The load frame of a trolley folds about a cross axis at the foot of each of its two rails. The rail's 15 mm thick foot sits inside a steel post 30 mm wide outside, with 3 mm walls and 14 mm holes. It turns on two acetal bushes with a bore of 14.15 mm, each 7 mm long in the foot, and these have 1 mm of play on each side in the post. This sleeve is their journal. It goes in from outside once the foot is in place, and an M10 bolt with 20 mm washers passes through it. A leaning load puts 2 kN on each pivot. The frame must still fold freely when the bolt is tight; 600 a year.

Tightening a bolt across a hollow post would squeeze its walls on to the bushes and lock the fold. The sleeve prevents that by its length of 29.6 mm, 0.2 mm less than the post at each end. The washers first draw the walls in by that much, which holds the post firmly, and then bear on the sleeve. The bushes keep 0.8 mm of play on each side.

That holds only if the bolt is tightened to 20 N m and no more. Between its chamfers the sleeve's end is a flat ring 0.88 mm wide, or 33 mm². At the usual 50 N m an M10 bolt of class 8.8 pulls with about 25 kN, which is 750 MPa on that ring if the walls take none of it; drawn free-cutting steel yields at about 400 MPa, so the ends would crush and the bushes lose play. 20 N m give about 10 kN and at most 300 MPa, still enough to draw the walls in, and a locknut keeps the bolt from working loose.

Its outside is 13.95 mm: 0.05 mm of play lets it slide through both post holes, and 0.2 mm lets the bushes turn. The bore of 10.2 mm passes the bolt.

With 1 kN at each wall and 9.5 mm from the wall's middle to the middle of the nearer bush's length in the foot, bending is about 10 N m, or 50 MPa without help from the bolt. Free-cutting steel is ample for that, and turning gives the smooth outside that acetal needs. Chamfered ends help it through the bushes, and zinc keeps rust off.

The model, in CadQuery:

```python
"""Pivot sleeve. Goes in from outside, through both walls of the post and the bushes that turn on it. The bolt nips the walls, and then bears on it"""

import cadquery as cq

LEAD = 0.5  # lead-in chamfer
POST = (30, 70)
PIVOT_HOLE = 10.2
PIVOT_SLEEVE_D = 14
PIVOT_NIP = 0.2

half = POST[0] / 2 - PIVOT_NIP
sleeve = (
    cq.Workplane("XY", origin=(0, 0, -half))
    .circle((PIVOT_SLEEVE_D - 0.05) / 2)
    .circle(PIVOT_HOLE / 2)
    .extrude(2 * half)
    .faces("|Z")
    .edges()
    .chamfer(LEAD)
)

result = sleeve
```
